The innermost of three concentric shafts takes torque from a gear ahead of a robot's elbow to a coupling near its wrist. Measure forward from the gear's rear face.

1. Gear: spline of 16 teeth, module 1, 25°, from 0 to 16 mm; a circlip holds it at 0. Its hub, bored 20.04 mm, runs on to 31 mm; it centres on the shaft there and holds the rear bearing's inner ring against its shoulder.
2. Bearings with 20 mm bore and 7 mm width begin at 31 mm (locating) and 815 mm (floating).
3. Coupling: the same spline, with its mouth at 878 mm. The next shaft's end stands inside it at 906 mm. The joint is pushed together blind.
4. Between the bearings the shaft runs inside a rotating tube of 29 mm bore.
5. Torque is 33 N m at peak; speed reaches 3,550 rpm in both directions.

Make 1,500 a year.

Speed over a long span sizes this shaft, more than torque does. Between bearing centres it spans 784 mm. At 24 mm diameter its first bending speed is about 4,700 rpm, a third above the top speed. At 20 mm it would be about 3,900 rpm, only a tenth above. The 24 mm stock still clears the tube by 2.5 mm all round.

It is turned from drawn 42CrMo4 bar at both ends only. The 20 mm bearing seats are ground, and the step up to 24 mm locates the rear bearing.

Both splines are hobbed, so each has an 11 mm neck, 13 mm across, where the hob runs out. These necks are the weakest sections: 33 N m gives 76 MPa in shear. The front spline is 26 mm long and ends 2 mm short of the next shaft.

The part in CadQuery (millimetres):

```python
"""Twist shaft. z counts forward from the elbow; the gear's rear face lies at z = 216."""

import math
import cadquery as cq

CHAMFER = 0.5
SNUG = 0.02  # on the seat of the one ring of a bearing that is pressed; half of it on a shaft (k5)
EASE = 0.02  # round its other ring, which slides home, and round a dowel's free end
RUN_OUT = 11  # the neck behind a spline, where the hob leaves it
BEARING_W = 7  # 6804
CIRCLIP_ROOT, CIRCLIP_W = 17, 1.3  # DIN 471: groove, groove width

WHEEL_W = 16
WHEEL_X = 216
SHAFT_D = 20
STOCK_D = 24
REAR, FRONT = 211, 1120
REAR_BEARING, FRONT_BEARING = 247, 1031

# A side-fitting involute spline at each end
TEETH = 16
MODULE = 1
PRESSURE_ANGLE = 25
THINNING = round(EASE + TEETH / 1000, 2)
TAIL_END = WHEEL_X + WHEEL_W
NOSE_START = FRONT - 26


def polar(r, angle):
    return r * math.cos(math.radians(angle)), r * math.sin(math.radians(angle))


def ring(outer, inner, z0, z1):
    return cq.Workplane("XY", origin=(0, 0, z0)).circle(outer / 2).circle(inner / 2).extrude(z1 - z0)


def half_tooth(r):
    """Half the angle that an involute tooth takes at radius r."""
    alpha = math.radians(PRESSURE_ANGLE)
    roll = math.acos(min(MODULE * TEETH / 2 * math.cos(alpha) / r, 1))
    return math.degrees((math.pi * MODULE / 2 - THINNING) / (MODULE * TEETH) + math.tan(alpha) - alpha - math.tan(roll) + roll)


def spline_gaps(start, end):
    """The gaps between involute teeth all round; one tooth stands on +x."""
    pitch_r = MODULE * TEETH / 2
    root, tip = pitch_r - 1.25 * MODULE, pitch_r + 1.05 * MODULE
    foot = pitch_r * math.cos(math.radians(PRESSURE_ANGLE))
    gaps = cq.Workplane("XY", origin=(0, 0, start)).circle(pitch_r + 2 * MODULE)
    for k in range(TEETH):
        rising, falling = ([polar(r, k * 360 / TEETH + side * half_tooth(r)) for r in (root, foot, pitch_r, tip)]
                           for side in (-1, 1))
        gaps = gaps.lineTo(*rising[0]) if k else gaps.moveTo(*rising[0])
        gaps = (gaps.lineTo(*rising[1]).threePointArc(rising[2], rising[3])
                .lineTo(*falling[3]).threePointArc(falling[2], falling[1])
                .lineTo(*falling[0]))
    return gaps.close().extrude(end - start)


end_r = MODULE * (TEETH + 2) / 2
seat_r = (SHAFT_D + SNUG / 2) / 2
stock_r = STOCK_D / 2
seat_start = TAIL_END + RUN_OUT
shoulder = REAR_BEARING + BEARING_W
seat_end = FRONT_BEARING + BEARING_W + 1

# Corners (radius, z) along the turned steps, each outside corner chamfered
shaft = (
    cq.Workplane("XZ")
    .polyline([
        (0, REAR),
        (end_r - CHAMFER, REAR), (end_r, REAR + CHAMFER), (end_r, seat_start),
        (seat_r - CHAMFER, seat_start), (seat_r, seat_start + CHAMFER), (seat_r, shoulder),
        (stock_r - CHAMFER, shoulder), (stock_r, shoulder + CHAMFER),
        (stock_r, FRONT_BEARING - CHAMFER), (stock_r - CHAMFER, FRONT_BEARING),
        (seat_r, FRONT_BEARING), (seat_r, seat_end - CHAMFER), (seat_r - CHAMFER, seat_end),
        (end_r, seat_end), (end_r, FRONT - CHAMFER), (end_r - CHAMFER, FRONT),
        (0, FRONT),
    ])
    .close()
    .revolve(360, (0, 0, 0), (0, 1, 0))
)

# The circlip's groove behind the gear, and the necks of the splines
neck_d = MODULE * (TEETH - 3)
for d, z0, z1 in [
    (CIRCLIP_ROOT, WHEEL_X - CIRCLIP_W, WHEEL_X),
    (neck_d, TAIL_END, TAIL_END + RUN_OUT),
    (neck_d, NOSE_START - RUN_OUT, NOSE_START),
]:
    shaft = shaft.cut(ring(d + 10, d, z0, z1))

shaft = shaft.cut(spline_gaps(REAR, TAIL_END)).cut(spline_gaps(NOSE_START, FRONT))

result = shaft
```
